- Lower half of a slot die: spreads solvent-based varnish (1 Pa·s, 2 l/min, 10 bar) evenly over 1,310 mm and carries the adjustable lip. 30 a year.
- Datum, mm: x from rear face, y from middle, z from underside.
- Upper half: 0.5 shim on z 65; M12 at x 80.5+k, y ±(26+37.5k), k = 0–16; 6 mm shim dowels at x 60, y ±450.
- Lip insert: back x 140, 17 deep, 25° seat, seal cord z 60.5; 34 M5 at x 148.5, pitch 37.5.
- Adjusters: same pitch, z 30; 9 mm shanks, M10×1 front nuts, rear yokes on M4 24 apart. Moving 0.4 at up to 1.2 kN closes the slot from 0.5 to 0.03.
- Offset bar: key x 4–18, z 47; nine M6, pitch 150; 0.5 shims ahead.
- Feed: 22 bore, x 74; four M6, 45 square.
- Stand: M12, x 36/76, y ±225/±525.
- Guard: two M8 in the rear face, y ±638, z 10.
- End plates (x/z): M8 19.5/29, 82.5/29, 93.5/39.5, 109/36.5; 6 mm dowels 34/38, 70/38.

This body must spread the liquid and also bend, so that 34 screws can trim the slot. It is milled from aged 17-4PH bar and ground on its mating faces.

- **Web.** The lip hangs on a 3 mm web above a 9 mm notch. Moving the foot 0.4 mm, 33.25 mm below the web, tilts it 0.012 rad. The notch's 3 mm corner radii thicken the web toward both ends, so it bends like an even strip about 7 mm long: 200,000 × 3 × 0.012 / (2 × 7) = 510 MPa. Aged 17-4PH yields near 1,000 MPa. Annealed 304, at about 200 MPa, would stay bent.
- **Foot.** Thirty-three slits, 5 mm wide, leave one finger per screw, so neighbours can be set differently. They stop at z 57, because the cord at z 60.5 needs an unbroken face.
- **Channel.** The manifold is 16 mm deep in the middle and 6.5 mm at the ends, and sweeps 16 mm forward. The preland ahead of it shortens from 26 to 15 mm, which makes up for pressure lost on the way out. All of it is open to the cutter from the joint face.

The model, in FreeCAD:

```python
"""Lower body."""

import FreeCAD as App
import Part
from FreeCAD import Vector
from math import radians, sin, tan

HALF = 655
PARTING = 65
PITCH, ADJUSTERS = 37.5, 34
UP, DOWN, FORE, AFT = (0, 0, 1), (0, 0, -1), (1, 0, 0), (-1, 0, 0)
SIDES = -1, 1
THREAD_PITCH = {4: 0.7, 5: 0.8, 6: 1, 8: 1.25, 10: 1.5, 12: 1.75, 16: 2}
CORE = {4: 3.3, 5: 4.2, 6: 5, 8: 6.8, 10: 8.5, 12: 10.2, 16: 14}
CLEAR = {4: 4.5, 5: 6, 6: 6.6, 8: 9, 10: 11, 12: 13.5}  # wide for M5: the lip inserts shrink in hardening
COUNTERBORE = {4: 8, 5: 10, 6: 11, 8: 14, 12: 20}
INSERT_X, INSERT_L, INSERT_H, SEAT, SEAT_ANGLE = 140, 26, 17, 15, 25
LIP_X, NOSE_X, SEAT_H = INSERT_X + INSERT_L, INSERT_X + SEAT, INSERT_H - SEAT * tan(radians(SEAT_ANGLE))
UNDERCUT = 1.5  # grinding relief in the corner of each seat
CAVITY_DEPTH = 1.5
CAVITY_REAR_R = 6
INSERT_SCREW_X = 8.5
INSERT_HEAD_Z = 18.5
INLET_X, INLET_D, THROAT_L, THROAT_DEPTH = 74, 22, 16, 14  # the inlet lies where the bolts clamp the shim
MANIFOLD_X, MANIFOLD_R, MANIFOLD_DEPTH, MANIFOLD_ANGLE = 92, 6, 16, 60
MANIFOLD_SWEEP, MANIFOLD_RISE, PRELAND_DEPTH = 16, 9.5, 0.25
NOTCH_X, FOOT_X, FOOT_Z, SHELF_Z, NOTCH_R, WEB, SLIT_W, SLIT_Z = 122, 131, 20, 41, 3, 3, 5, 57
FLEX_X, FLEX_Z = (NOTCH_X + FOOT_X) / 2, PARTING - PRELAND_DEPTH - WEB / 2
ADJUSTER_Z = 30
FINE_PITCH = 1
YOKE_HOLES = 24
LIP_NUT_D = 10
SHANK_HOLE = 9.5
NOSE_HOLE = 7
STOP_X = 112
LEDGE_Z = 51
BAR_W = 18
GROOVE_X = 4
GROOVE_Z = 47
FENCE_X, FENCE_Z = BAR_W + 1, 55  # the offset shims stand in the slit between bar and fence
SOLE_X = 102
CHIN = (118, 10)
EDGE = 1
STEP_X = 50
BOLT_X = 80.5
BOLT_Y = 26
BOLT_STEP = 1
SINK = 8.5
DOWEL_D, DOWEL_L, DOWEL_OUT, PLATE_DOWEL_OUT = 6, 16, 2.5, 6
LOWER_SCREWS = [(19.5, 29), (82.5, 29), (93.5, 39.5), (109, 36.5)]
PLATE_DOWELS = [(34, 38), (70, 38)]
FLANGE_HOLES = 45


def row(count, pitch):
    return [(k - (count - 1) / 2) * pitch for k in range(count)]


def mirrored(points, z):
    return [(x, side * y, z) for x, y in points for side in SIDES]


ADJUSTER_YS, SLIT_YS = row(ADJUSTERS, PITCH), row(ADJUSTERS - 1, PITCH)
BAR_YS = row(9, 4 * PITCH)
BOLTS = [(BOLT_X + k * BOLT_STEP, BOLT_Y + k * PITCH) for k in range(17)]  # the row follows the manifold
GUARD_Y = 638
GUARD_Z = 10
DOWELS, MOUNTS = [(60, 450)], [(36, 225), (36, 525), (76, 225), (76, 525)]
YOKE_SCREWS = [(0, y, ADJUSTER_Z + dz) for y in ADJUSTER_YS for dz in row(2, YOKE_HOLES)]
FLANGE_SCREWS = [(INLET_X + x, y, 0) for x in row(2, FLANGE_HOLES) for y in row(2, FLANGE_HOLES)]
NOTCH_TOP = FLEX_Z - WEB / 2
NOTCH = [(SOLE_X, 0, 0), (*CHIN, 0), (CHIN[0], 42, 2), (NOTCH_X, 46, 0), (NOTCH_X, NOTCH_TOP, NOTCH_R), (FOOT_X, NOTCH_TOP, NOTCH_R),
         (FOOT_X, FOOT_Z, 0), (INSERT_X, FOOT_Z, 0), (INSERT_X, SHELF_Z, 2), (NOSE_X, SHELF_Z, 0)]
LOWER_SECTION = [(0, 0, 0), *NOTCH, (NOSE_X, PARTING - SEAT_H, 0), (INSERT_X, PARTING - INSERT_H, 0), (INSERT_X, PARTING, 0),
                 (STEP_X, PARTING, 0), (STEP_X, FENCE_Z, 2), (FENCE_X, FENCE_Z, 0), (FENCE_X, LEDGE_Z, 0), (BAR_W, LEDGE_Z, 0),
                 (BAR_W, GROOVE_Z, 0), (GROOVE_X, GROOVE_Z, 0), (GROOVE_X, LEDGE_Z, 0), (EDGE, LEDGE_Z, 0), (0, LEDGE_Z - EDGE, 0)]
BAR_BOLTS = [((GROOVE_X + BAR_W) / 2, y, 0) for y in BAR_YS]
SHANK_HOLES = ([(0, y, ADJUSTER_Z) for y in ADJUSTER_YS], FORE, SHANK_HOLE, STOP_X)
NOSE_HOLES = (SHANK_HOLES[0], FORE, NOSE_HOLE, CHIN[0] + 1)
DOWEL_HOLES = [(mirrored(DOWELS, PARTING), DOWN, DOWEL_D, DOWEL_L - DOWEL_OUT),
               *[([(x, side * HALF, z) for x, z in PLATE_DOWELS], (0, -side, 0), DOWEL_D + 0.05, PLATE_DOWEL_OUT + 1) for side in SIDES]]
PUNCH_HOLES = (mirrored(DOWELS, 0), UP, DOWEL_D - 1, PARTING - DOWEL_L + DOWEL_OUT + 1)  # to drive the shim's dowels out
INLET = ([(INLET_X, 0, 0)], UP, INLET_D, PARTING)
LOWER_SEATS = [(BAR_BOLTS, UP, 6, SINK, GROOVE_Z - SINK),
               ([(INSERT_X + INSERT_SCREW_X, y, SHELF_Z) for y in ADJUSTER_YS], UP, 5, PARTING - INSERT_HEAD_Z - SHELF_Z, INSERT_HEAD_Z - SEAT_H)]
LIP_NUTS = [(INSERT_X, y, ADJUSTER_Z) for y in ADJUSTER_YS]
LOWER_TAPS = [(mirrored(BOLTS, PARTING), DOWN, 12, 20),
              (mirrored(MOUNTS, 0), UP, 12, 18),  # M12 for the stand
              (FLANGE_SCREWS, UP, 6, 10),
              (YOKE_SCREWS, FORE, 4, 11),
              (LIP_NUTS, AFT, LIP_NUT_D, INSERT_X - FOOT_X + 3, FINE_PITCH),
              (mirrored([(0, GUARD_Y)], GUARD_Z), FORE, 8, 12),
              *[([(x, side * HALF, z) for x, z in LOWER_SCREWS], (0, -side, 0), 8, 12) for side in SIDES]]


def corner(before, at, after):
    """Start, middle and end of the arc that rounds a corner."""
    point, radius = Vector(at[0], 0, at[1]), at[2]
    a = (Vector(before[0], 0, before[1]) - point).normalize()
    b = (Vector(after[0], 0, after[1]) - point).normalize()
    half = a.getAngle(b) / 2
    return point + a * (radius / tan(half)), point + (a + b).normalize() * (radius / sin(half) - radius), point + b * (radius / tan(half))


def outline(corners):
    arcs = [corner(corners[k - 2], corners[k - 1], corners[k]) for k in range(len(corners))]
    edges = []
    for arc, following in zip(arcs, arcs[1:] + arcs[:1]):
        if arc[0].distanceToPoint(arc[2]) > 1e-6:
            edges.append(Part.Arc(*arc).toShape())
        if arc[2].distanceToPoint(following[0]) > 1e-6:
            edges.append(Part.LineSegment(arc[2], following[0]).toShape())
    return Part.Face(Part.Wire(edges))


def full_length(face):
    return face.translated(Vector(0, -HALF, 0)).extrude(Vector(0, 2 * HALF, 0))


def slot(a, b, width, normal):
    """Slot face between the centres a and b of its round ends."""
    along = (b - a).normalize() * (width / 2)
    across = Vector(*normal).cross(along)
    return Part.Face(Part.Wire([Part.LineSegment(a - across, b - across).toShape(),
                                Part.Arc(b - across, b + along, b + across).toShape(),
                                Part.LineSegment(b + across, a + across).toShape(),
                                Part.Arc(a + across, a - along, a - across).toShape()]))


def drill(body, places, direction, diameter, depth):
    return body.cut([Part.makeCylinder(diameter / 2, depth, Vector(*place), Vector(*direction)) for place in places])


def core_hole(size, depth, fine=None):
    return size - fine if fine else CORE[size], depth + 3 * (fine or THREAD_PITCH[size])


def tap(body, places, direction, size, depth, fine=None):
    body = drill(body, places, direction, *core_hole(size, depth, fine))
    return drill(body, places, direction, size, depth)


def seat(body, places, direction, size, depth, grip):
    body = drill(body, places, direction, COUNTERBORE[size], depth)
    return drill(body, places, direction, CLEAR[size], depth + grip)


def undercut(z, way):
    """A groove cut at 45 degrees into the corner of a lip insert's seat, from above (1) or below (-1)."""
    return [(INSERT_X + a * UNDERCUT, z + way * b * UNDERCUT, 0) for a, b in [(-1, 0), (0, -1), (3, 2), (2, 3)]]


def hanger(apex_x, straight_x):
    """Plan of the strip between the coat hanger's V and a straight edge."""
    return [(apex_x + MANIFOLD_SWEEP, HALF), (apex_x, 0), (apex_x + MANIFOLD_SWEEP, -HALF), (straight_x, -HALF), (straight_x, HALF)]


floor, mouth = PARTING - MANIFOLD_DEPTH, MANIFOLD_DEPTH + 1
toe = MANIFOLD_X + MANIFOLD_R * (1 + tan(radians(MANIFOLD_ANGLE / 2)))
# a single round joins the upright rear wall and the sloping front wall
teardrop = [(MANIFOLD_X, floor - (toe - MANIFOLD_X) * tan(radians(MANIFOLD_ANGLE)), MANIFOLD_R),
            (toe + mouth / tan(radians(MANIFOLD_ANGLE)), floor + mouth, 0), (MANIFOLD_X, floor + mouth, 0)]

body = full_length(outline(LOWER_SECTION))
body = body.cut(full_length(outline(undercut(PARTING - INSERT_H, 1))))
body = body.cut(Part.makeCylinder(CAVITY_REAR_R, 2 * HALF, Vector(INSERT_X, -HALF, PARTING - CAVITY_DEPTH + CAVITY_REAR_R), Vector(0, 1, 0)))

slit_end = SLIT_Z - SLIT_W / 2
body = body.cut([slot(Vector(FLEX_X, y, -slit_end), Vector(FLEX_X, y, slit_end), SLIT_W, FORE).extrude(Vector(LIP_X - FLEX_X, 0, 0))
                 for y in SLIT_YS])

for side in SIDES:
    way = Vector(MANIFOLD_SWEEP, side * HALF, MANIFOLD_RISE)
    body = body.cut(outline(teardrop).extrude(way))

preland = [Vector(x, y, PARTING) for x, y in hanger(MANIFOLD_X + MANIFOLD_R, LIP_X)]
body = body.cut(Part.Face(Part.makePolygon(preland + preland[:1])).extrude(Vector(0, 0, -PRELAND_DEPTH)))

throat = slot(Vector(INLET_X, 0, PARTING), Vector(INLET_X + THROAT_L, 0, PARTING), INLET_D, UP)
body = body.cut(throat.extrude(Vector(0, 0, -THROAT_DEPTH)))

for holes in (SHANK_HOLES, NOSE_HOLES, *DOWEL_HOLES, PUNCH_HOLES, INLET):
    body = drill(body, *holes)
for holes in LOWER_SEATS:
    body = seat(body, *holes)
for holes in LOWER_TAPS:
    body = tap(body, *holes)

result = body.removeSplitter()
Part.show(result)
```
